In a remote gripper, one cord closes two jaws. A sliding piece must pass the cord's pull to both jaw levers. Measure from its end nearest the wrist.

- It slides 17 mm in a 16 mm bore of hard-anodised aluminium.
- The 1 mm cord arrives along the axis from the wrist and ends in an eye. It pulls with up to 150 N.
- Two levers reach in from opposite sides with round noses 5 mm across and 3 mm thick, centred about 5.3 mm from the end. Their inner edges come within 2.2 mm of the axis.
- A return spring, 12 mm across, presses on the wrist end.
- With the jaws open, the bore's mouth lies 11 mm from the wrist end. There the cord must come off without being cut.

80 a year. No oil can be added in service.

The piece is a small spool, turned from phosphor bronze, which runs dry in the hard-anodised bore. It is 15.92 mm across and 16 mm long, so it does not tilt.

One groove serves both levers. It is 5.1 mm wide for the 5 mm noses, and its 4 mm core stays 0.2 mm clear of them. Being round, it needs no set angle.

The cord enters by a 2.5 mm bore, which opens to 6 mm behind the groove to give the eye room. The eye hangs on an M3 screw across the spool, 13 mm from the wrist end. With the jaws open, that screw stands just outside the bore's mouth, where a key reaches it.

The screw lies beyond the groove, so the 150 N goes straight from it to the groove's far wall and on to the noses. The thin core carries only the spring.

The part in FreeCAD (millimetres):

```python
"""Spool. The grip cord pulls it back against the spring; the links' noses ride in its groove. The cord's eye hangs on a cross screw: with that out, the tong slips off the cord."""

import FreeCAD as App
import Part
from FreeCAD import Vector

SPOOL_GROOVE = (2.7, 7.8)
SPOOL_D = 16
SPOOL_LONG = 16
SPOOL_SCREW = 13
Y = Vector(0, 1, 0)
Z = Vector(0, 0, 1)


def turned(profile):
    """Revolves (radius, z) points about Z."""
    points = [Vector(u, 0, v) for u, v in profile]
    face = Part.Face(Part.makePolygon(points + points[:1]))
    return face.revolve(Vector(0, 0, 0), Z, 360)


r, (near, far) = SPOOL_D / 2 - 0.04, SPOOL_GROOVE
chamfer = 0.3
spool = turned([
    (1.25, 0), (r - chamfer, 0), (r, chamfer),
    (r, near), (2, near), (2, far), (r, far),
    (r, SPOOL_LONG - chamfer), (r - chamfer, SPOOL_LONG),
    (3, SPOOL_LONG), (3, far + 2), (1.25, far + 0.95),
])
screw_hole = Part.makeCylinder(3 / 2, SPOOL_D + 2, Vector(0, -SPOOL_D / 2 - 1, SPOOL_SCREW), Y)

result = spool.cut(screw_hole)
Part.show(result)
```
